The rim stiffens the open top of a welded oil tank and gives its lid a seat.

Tank: 4 mm sheet, 770 by 960 mm outside; the two end walls stand 10 mm in from the ends.

Lid: 12 mm plate of the same outline, carrying a pump set and fittings, about 335 kg in all. It must come off for cleaning.

Seal: flat rubber, 2.5 mm thick, to be squeezed evenly to 2 mm.

Through the lid hang a strainer, a filter and pipes, all within 670 by 830 mm about the tank's middle.

Hot oil inside, cement dust outside. The seat cannot be machined after welding. 30 a year.

Sheet of 4 mm can neither hold threads nor stay flat under a 335 kg lid. The rim is therefore a frame of 12 mm plate, 40 mm wide, welded on top of the walls. I cut it by laser in one piece from S235. Four bars would need corner joints, which would have to be ground flat under the seal.

Outside it follows the tank, 770 by 960 mm. Inside it leaves 690 by 880 mm, so everything that hangs from the lid passes with at least 10 mm to spare. The inner corners are rounded at 12 mm.

Ten M10 holes, tapped in a jig, run along the middle of the frame. They are 365 mm apart on the short sides and 307 mm on the long ones, and the two 12 mm plates bridge the seal between them. The threads go right through into the tank, above the oil, so the bolts are set with a sealing thread locker.

The part in CadQuery (millimetres):

```python
"""Tank rim."""

import cadquery as cq

TANK_W = 770
TANK_L = 960
TANK_T = 4
RIM_W = 40
RIM_T = 12
LID_SCREW = 10
LID_HOLES = [(i * (TANK_W - RIM_W) / 2, j * (TANK_L - RIM_W) / 2) for i in (-1, 0, 1) for j in (-1, -1 / 3, 1 / 3, 1) if i or abs(j) == 1]

thickness = RIM_T
hole = LID_SCREW

opening = (
    cq.Workplane("XY")
    .rect(TANK_W - 2 * RIM_W, TANK_L - 2 * RIM_W)
    .extrude(thickness)
    .edges("|Z")
    .fillet(RIM_T)
)

frame = (
    cq.Workplane("XY")
    .rect(TANK_W, TANK_L)
    .extrude(thickness)
    .edges("|Z")
    .fillet(TANK_T)
    .cut(opening)
    .faces(">Z")
    .workplane(origin=(0, 0, 0))
    .pushPoints(LID_HOLES)
    .hole(hole)
)

result = frame
```
